Stacked infusion pumps are locked by a hidden catch, and this part is what the thumb presses to free them. It fills an opening in the side of the case, 41.5 mm long and 21.4 mm high, and should lie flush so that it isn't pressed by accident. The case bulges slightly here: its surface stands 10.2 mm in front of the catch's flat face at the middle of the opening, 9.9 mm at the lower edge and 9.6 mm at the upper edge. Two 2.2 x 9.5 mm thread-forming screws come through the 3 mm thick catch, 27 mm apart, centred along the opening and 7 mm above its lower edge. Catch and button tip inward together by 2.5 degrees about a line 19 mm below the opening, under a thumb force of about 7 N. It is wiped daily and must be easy to find by colour; yearly need 30,000.

A hollow cap suits a light thumb load: moulded in green PC-ABS, 41 x 20.5 mm, with 2 mm walls. This leaves 0.25 mm of play at the ends of the opening. Its rim rests on the catch. A flat front that is flush at the middle would stand 10.2 - 9.6 = 0.6 mm proud at the upper edge, where the case leans in. The front is therefore curved like the case, 10.2 mm deep at the middle, 9.9 mm at the lower edge and 9.6 mm at the upper edge, with the floor of the hollow 2 mm behind it; so it lies flush all over, within about 0.1 mm.

Two 4.8 mm pillars inside take the screws. The screws enter 9.5 - 3 = 6.5 mm, and the 1.8 mm pilot holes are 7.6 mm deep, so the points don't touch bottom. Another 10.2 - 7.6 = 2.6 mm of plastic remains in front of the holes, and nothing shows outside.

All hollows open toward the catch, so the mould needs no slides. The sides have 0.5 degrees of draft, and the outer edge is rounded by 0.6 mm for the thumb.

The part in CadQuery (millimetres):

```python
"""Release button, drawn in its place in the pump.

x = 0 is the pump's middle, and the thumb presses toward +x; y runs along the opening.
z points up, and the opening's lower edge is at z = 43.45.
"""

import cadquery as cq

HALF = 110
DRAFT = 1
BUTTON_Y, BUTTON_Z = (48, 89), (43.7, 64.2)
CATCH_X = -99.8
CASE = [(43.45, 9.9), (54.15, 10.2), (64.85, 9.6)]  # z, and how far the case's surface stands in front of the catch
BUTTON_SCREWS = [(55, 50.5), (82, 50.5)]
SMALL_PILOT = 1.8

width, height = BUTTON_Y[1] - BUTTON_Y[0], BUTTON_Z[1] - BUTTON_Z[0]
middle = (CATCH_X, sum(BUTTON_Y) / 2, sum(BUTTON_Z) / 2)


def block(end, w, h, r, taper=DRAFT):
    """A rounded block from the catch face to x = end, narrowing by the taper."""
    profile = cq.Sketch().rect(w, h).vertices().fillet(r)
    return cq.Workplane("YZ", origin=middle).placeSketch(profile).extrude(end - CATCH_X, taper=taper)


def behind_case(depth):
    """All that lies further than depth behind the case's curved surface."""
    low, mid, top = [(CATCH_X - out + depth, z) for z, out in CASE]
    return (
        cq.Workplane("XZ", origin=(0, BUTTON_Y[1] + 1, 0))
        .moveTo(CATCH_X + 1, low[1])
        .lineTo(*low)
        .threePointArc(mid, top)
        .lineTo(CATCH_X + 1, top[1])
        .close()
        .extrude(width + 2)
    )


# Both blocks are drawn too long, and trimmed to the case's curve
button = block(-HALF - 0.2, width, height, 2, 0.5).intersect(behind_case(0))
button = button.faces("<X").edges().fillet(0.6)
button = button.cut(block(-HALF, width - 4, height - 4, 1).intersect(behind_case(2)))

pegs = (  # rooted 0.2 deep in the front wall
    cq.Workplane("YZ", origin=(-HALF + 1.8, 0, 0))
    .pushPoints(BUTTON_SCREWS)
    .circle(4.8 / 2)
    .extrude(CATCH_X + HALF - 1.8, taper=DRAFT)
)
pilots = (
    cq.Workplane("YZ", origin=(CATCH_X, 0, 0))
    .pushPoints(BUTTON_SCREWS)
    .circle(SMALL_PILOT / 2)
    .extrude(-7.6)
)

result = button.union(pegs).cut(pilots)
```
